I need the roll that rests on gauge blocks and sets the angle of a tilting grinding table. It sits in a 90° V under the table's free edge and has to match the hinge's ground diameter of 15.875 mm, because any difference shows up as an angle error.

The table is 152.4 wide. From its middle, it has clearance holes for M5 x 16 screws at 0 and ±48, pointing down into the roll, with the heads seated 9 mm above the roll's top line. The lower side of the roll must stay unbroken, as hard steel blocks 9 mm wide can stand anywhere along it. Expect about 300 N on the blocks, with coolant and grit around. We build 200 tables a year with one roll each.

Hard gauge blocks press on a narrow line, so the roll is 16MnCr5: turned, cross-drilled and tapped, case-hardened, then ground to 15.875 mm in one set with the hinge parts. Grinding them together matters more than the exact figure, since only a difference between them tilts the table.

It runs the table's full 152.4 mm, so a stack can stand at any point across the width. The screws enter 7 mm, and the M5 threads are 8.5 deep. Their tap drill stops at 11 mm, which leaves 4.9 mm of metal below and an unbroken measuring line. The ends have 0.5 mm chamfers.

The part in CadQuery (millimetres):

```python
"""Gauge roll."""

import cadquery as cq

INCH = 25.4
M5 = (5, 0.8, 4.2)
PILOT = 2.5  # a tap drill goes this much deeper than its thread
SIDE = 6 * INCH
ROLL_D = 5 / 8 * INCH
ROLL_SCREWS = (-48, 0, 48)
ROLL_TAP = 8.5

screws = [(x, 0) for x in ROLL_SCREWS]

roll = (
    cq.Workplane("YZ")
    .cylinder(SIDE, ROLL_D / 2)
    .edges("%CIRCLE")
    .chamfer(0.5)
    .copyWorkplane(cq.Workplane("XY", origin=(0, 0, ROLL_D / 2)))
    .pushPoints(screws)
    .hole(M5[0], ROLL_TAP)
    .pushPoints(screws)
    .hole(M5[2], ROLL_TAP + PILOT)
)

result = roll
```
